A diamond wire with 10.3 mm beads, each 15 mm long, one every 22 mm, runs at 12.5 m/s over guide wheels in sea water. Design the ring that cushions it. Each wheel has two metal halves, screwed together, which leave a channel round the rim 20 mm wide, with its floor at 104 mm radius and its edges at 122 mm. The middle of the wire must run at 118 mm radius, centred in the channel. In normal work the wire carries up to 1.8 kN, and in a jam 4 kN, turning through about a right angle. The ring wears and has to be changed on deck with hand tools. The yearly need is 60, plus spares.

Because the wheel splits, the liner can be a closed ring with no joint for the beads to catch. Natural rubber suits it: it is tough under abrasion and wet slurry. It is moulded to shape, since a ring with a groove this deep would be awkward to cut from sheet.

The section is 21 mm wide for a 20 mm channel, so the halves squeeze it by 1 mm and stop it creeping round. It fills the radius from 104 to 120 mm, 2 mm inside the metal edges.

The groove is moulded 11.6 mm wide with a round floor at 112.85 mm radius, which puts a 10.3 mm bead's centre at 118 mm. That leaves 8.85 mm of rubber under the wire and 4.7 mm at each side. The 1 mm squeeze also pushes the sides inward, so the groove closes to about 10.6 mm at its mouth, 0.3 mm wider than the beads. A groove moulded at 10.6 mm would close to about 9.6 mm and pinch the beads by 0.7 mm, which adds drag and wear. The rope between the beads is thinner, so the beads carry the load: in a jam the mean pressure under them is 4,000 x 22 / (118 x 10.3 x 15) = 4.8 MPa; in normal work it is at most about 2.2 MPa.

The model, in build123d:

```python
"""Guide liner."""

from build123d import *

PLAY = 0.05  # off the radius of a lug; this ring has no lugs
BEAD_D = 10.3
GUIDE_R = 118
LINER_W = 20
LINER_IN = 14
LINER_OUT = 2
LINER_SQUEEZE = 1
LUG_D = 16
r = GUIDE_R
lugs = 0

with BuildPart() as part:
    with BuildSketch(Plane.XZ):
        with Locations((r - LINER_IN, 0)):
            Rectangle(LINER_IN + LINER_OUT, LINER_W + LINER_SQUEEZE, align=(Align.MIN, Align.CENTER))
        with Locations((r + 5.15 + LINER_SQUEEZE / 2, 0)):  # keeps the floor a bead's radius below the wire's middle
            SlotCenterToCenter(10, BEAD_D + 0.3 + LINER_SQUEEZE, mode=Mode.SUBTRACT)  # the squeeze closes the groove again
    revolve(axis=Axis.Z)
    if lugs:
        with PolarLocations(r - LINER_IN, lugs):
            Cylinder(LUG_D / 2 - PLAY, LINER_W + LINER_SQUEEZE)

result = part.part
```
